- Closes four springy fingers on a ball, by hand, to hold a phone clamp at its angle. Datum: the ball's centre, z toward the phone.
- Fingers: their outside is a 15° cone, 20 mm across at z = 0.8 and narrowing away from the phone to z = -2.6.
- Thread behind them: 21.6 mm outside, 20 mm root, 2 mm pitch, four turns from z = 2.6.
- Ball: 17 mm, on a 7 mm stem that must swing 40° every way. The nut goes on over the ball and must not touch it in use.
- The clamp's back is at z = 14.
- Clamp and phone: 3 N, about 30 mm from the ball.
- The maker's moulds have no unscrewing cores.
- 200,000 a year, for indoor use.

The thread decides the shape. An ordinary internal thread needs an unscrewing core, so this one is a single turn of six lugs, each 27° long. Behind each lug a window 5.3 mm wide runs out through the nut's back. Blades in the mould pass through the windows to form the lugs, and the ABS nut comes off in a straight pull.

Between the windows a 15° cone bears on the fingers. A quarter turn moves the nut 0.5 mm and closes them by 0.5 × tan 15° = 0.13 mm, so the grip is easy to set.

The throat is 17.3 mm across. The 17 mm ball passes through it at assembly and is clear of it in use. From there the back widens to 19.6 mm, because the stem is swung with the nut slackened. A quarter turn takes the back to z = -6, where at 40° the stem reaches 2 × (3.5 / cos 40° + 6 × tan 40°) = 19.2 mm across, so it clears the rim by 0.2 mm all round. A back of 18.4 mm would let the stem swing 40° only while the nut is tight; slackened, its rim would stop the stem at 38°, 2° short.

The body is 25.5 mm across and ends at z = 9.5, 4.5 mm short of the clamp. Eight ribs give the fingers a hold.

The model, in FreeCAD:

```python
"""Socket nut."""

from math import cos, radians, sqrt, tan
import FreeCAD as App
import Part
from FreeCAD import Vector

DRAFT = 1
PLAY = 0.15
SWIVEL_STEM_R = 3.5
SWIVEL_SWING = 40
NUT_R, NUT_FRONT, NUT_BACK, NUT_RIBS = 12.75, 9.5, -5.5, 8
SOCKET_R = 10
CONE_TOP, CONE, NUT_THROAT = 0.8, 15, -4.2
SOCKET_PITCH = 2
THREAD_H = 0.8
THREAD_CREST = 0.6
THREAD_FLANK = 25
THREAD_Z = 2.6
NUT_LUGS, LUG_ARC, WINDOW_W = 6, 27, 5.3  # the nut's thread is one turn of lugs, each over a window, so that it needs no unscrewing core
NUT_TURN = 30
NUT_SLACK = 90  # degrees that the nut is slackened to swing the stem

ORIGIN, AXIS = Vector(0, 0, 0), Vector(0, 0, 1)


def lean(height, angle=DRAFT):
    return height * tan(radians(angle))


def profile(*points):
    """A closed outline in the XZ plane."""
    return Part.makePolygon([Vector(x, 0, z) for x, z in points + points[:1]])


def thread_turn(root, crest, arc=360):
    """A turn of the thread of collet or nut, or part of one, from z = 0 up."""
    half, foot = THREAD_CREST / 2, THREAD_CREST / 2 + lean(abs(crest - root), THREAD_FLANK)
    helix = Part.Wire(Part.makeHelix(SOCKET_PITCH, SOCKET_PITCH * arc / 360, SOCKET_R))
    return helix.makePipeShell([profile((root, -foot), (crest, -half), (crest, half), (root, foot))], True, True)


def on_thread(shape, angle):
    return shape.rotated(ORIGIN, AXIS, angle).translated(Vector(0, 0, LUG_Z + SOCKET_PITCH * angle / 360))


def window_outline(z, grow=0):
    """A window's section, round on the outside, with all its sides moved out by grow."""
    inner, side, outer = SOCKET_R - 3 - grow, WINDOW_W / 2 + grow, NUT_BORE_R + 0.05 + grow
    corner = sqrt(outer**2 - side**2)
    a, b = Vector(inner, -side, z), Vector(corner, -side, z)
    c, d = Vector(corner, side, z), Vector(inner, side, z)
    return Part.Wire([
        Part.LineSegment(a, b).toShape(),
        Part.Arc(b, Vector(outer, 0, z), c).toShape(),
        Part.LineSegment(c, d).toShape(),
        Part.LineSegment(d, a).toShape(),
    ])


def nut_window():
    """From the nut's back up to a lug of its thread."""
    depth = NUT_FRONT - 2 * NUT_BACK
    return Part.makeLoft([window_outline(0), window_outline(-depth, lean(depth, 0.5))], True, True)


def on_cone(z):
    return SOCKET_R - lean(CONE_TOP - z, CONE), z


def slot(x, z, length, width):
    """A slot's outline along X, centred on (x, 0, z)."""
    r, half = width / 2, (length - width) / 2
    a, b = Vector(x - half, r, z), Vector(x + half, r, z)
    c, d = Vector(x + half, -r, z), Vector(x - half, -r, z)
    return Part.Wire([
        Part.LineSegment(a, b).toShape(),
        Part.Arc(b, Vector(x + half + r, 0, z), c).toShape(),
        Part.LineSegment(c, d).toShape(),
        Part.Arc(d, Vector(x - half - r, 0, z), a).toShape(),
    ])


NUT_BORE_R, LUG_ANGLES = SOCKET_R + THREAD_H + PLAY, [360 * (k + 0.5) / NUT_LUGS for k in range(NUT_LUGS)]
LUG_Z = THREAD_Z + SOCKET_PITCH * (1 + NUT_TURN / 360) + THREAD_CREST + lean(THREAD_H - PLAY, THREAD_FLANK)  # they bear on the collet's second turn

lug, window = thread_turn(NUT_BORE_R + 0.3, SOCKET_R + PLAY, LUG_ARC), nut_window()
slack_back = NUT_BACK - SOCKET_PITCH * NUT_SLACK / 360  # where the back stands while the stem is swung
mouth, cone = SWIVEL_STEM_R / cos(radians(SWIVEL_SWING)) + lean(-slack_back, SWIVEL_SWING) + 0.2, on_cone(CONE_TOP + 0.4)

# its cone closes the collet's fingers; it never touches the ball
nut = Part.Face(
    profile((NUT_BORE_R + 0.05, NUT_FRONT), (NUT_BORE_R - 0.03, cone[1]), cone, on_cone(NUT_THROAT), (mouth, NUT_BACK),
            (NUT_R - 0.15, NUT_BACK), (NUT_R, NUT_FRONT))
).revolve(ORIGIN, AXIS, 360)
back_rim = [e for e in nut.Edges if isinstance(e.Curve, Part.Circle) and abs(e.Curve.Radius - (NUT_R - 0.15)) < 1e-4]
nut = nut.makeFillet(0.8, back_rim)
nut = nut.rotated(ORIGIN, AXIS, LUG_ANGLES[0])  # puts the seam of the round faces in a window

rib_h = NUT_FRONT - 1.5
rib = Part.makeLoft([
    slot(NUT_R + 0.3, NUT_FRONT, 2.6, 2.2),
    slot(NUT_R + 0.3, NUT_FRONT - rib_h, 2.6 - 2 * lean(rib_h), 2.2 - 2 * lean(rib_h)),
], True, True)
nut = nut.multiFuse([rib.rotated(ORIGIN, AXIS, 360 * k / NUT_RIBS) for k in range(NUT_RIBS)]).removeSplitter()

for angle in LUG_ANGLES:
    nut = nut.cut(on_thread(window, angle))
for angle in LUG_ANGLES:
    nut = nut.fuse(on_thread(lug, angle - LUG_ARC / 2))

result = nut
Part.show(result)
```
